- Encloses a motor's pulley and toothed belt beside a robot's elbow, against fingers and oil mist.
- Datum: motor axis at the bracket's outer face; x toward the housing, y across, z outward; mm.
- Bracket: flat from x -45 to 57, y ±46, with M4 threads at (-38, ±39.5) and (48, ±39.5).
- Housing wall at x 57, with a 1 mm soft seal against it. The belt enters the housing there.
- Pulley: Ø43, its screw reaching z 16.2. The belt spreads to y ±29 at the wall.
- The housing wall is flat up to z 44. From there the elbow's fixed barrel stands out to x 44, so the guard comes off sideways, toward -x. The turning forearm begins at z 80.
- It comes off when the belt is checked or changed; the elbow swings, so it must survive knocks.
- 300 a year.

The guard is a lidded box open on two sides: to the bracket and to the housing. It is milled from a 6061 block, because at 300 a year a mould or casting pattern for so small a part isn't needed, and the thick walls can carry its screws.

Outside it measures 101 × 92 mm and 40 mm deep. It ends at x 56, which leaves room for the seal. The hollow is 68 mm high, so the belt has 5 mm on each side where it spreads widest. The lid is 4 mm thick and the end wall 5 mm.

Upper and lower walls are 12 mm, since M4 screws run through them over 32 mm into the bracket. Their heads sit in counterbores 8 mm deep, below the surface. Outside and holes are cut first, then the hollow in soft jaws.

The part in OpenSCAD (millimetres):

```openscad
/* J4 belt guard. */

$fn = 96;
eps = 0.1;

GASKET = 1;
CLEARANCE = 4.5;  // M4
SIDE_Y = -64;
J4_CENTRES = 121;
J4_BRACKET_END = -166;
J4_DRIVE_HEIGHT = 92;
GUARD_DEPTH = 40;

GUARD_GRIP = GUARD_DEPTH - 8;
GUARD_SCREWS = [for (x = [-38, 48], y = [39.5, -39.5]) [x, y, GUARD_GRIP]];  // under the heads

COUNTERBORE = 8;
J4_DRIVE = [J4_BRACKET_END + J4_CENTRES, SIDE_Y + J4_CENTRES];  // from the motor's axis, outward and to the housing
GUARD_ROOM = [5, 68, 4];  // wall, height, roof

module between(x0, x1, y0, y1, radius) {
    translate([x0 + radius, y0 + radius])
        offset(r = radius)
            square([x1 - x0 - 2 * radius, y1 - y0 - 2 * radius]);
}

module drive_outline(beyond = 0, radius = 5) {
    outer = J4_DRIVE[0];
    inner = J4_DRIVE[1] + beyond;
    half = J4_DRIVE_HEIGHT / 2;
    hull() {
        for (y = [-1, 1])
            translate([outer + radius, y * (half - radius)])
                circle(r = radius);
        translate([outer + radius, -half])
            square([inner - outer - radius, 2 * half]);
    }
}

module guard_room() {
    wall = GUARD_ROOM[0];
    height = GUARD_ROOM[1];
    between(J4_DRIVE[0] + wall, J4_DRIVE[1] + 20, -height / 2, height / 2, 12);
}

module screw_hole() {
    cylinder(d = COUNTERBORE, h = GUARD_DEPTH - GUARD_GRIP + eps);
    translate([0, 0, -GUARD_GRIP - 1])
        cylinder(d = CLEARANCE, h = GUARD_GRIP + 1 + eps);
}

difference() {
    linear_extrude(GUARD_DEPTH)
        drive_outline(-GASKET);
    translate([0, 0, -eps])
        linear_extrude(GUARD_DEPTH - GUARD_ROOM[2] + eps)
            guard_room();
    for (place = GUARD_SCREWS)
        translate(place)
            screw_hole();
}
```
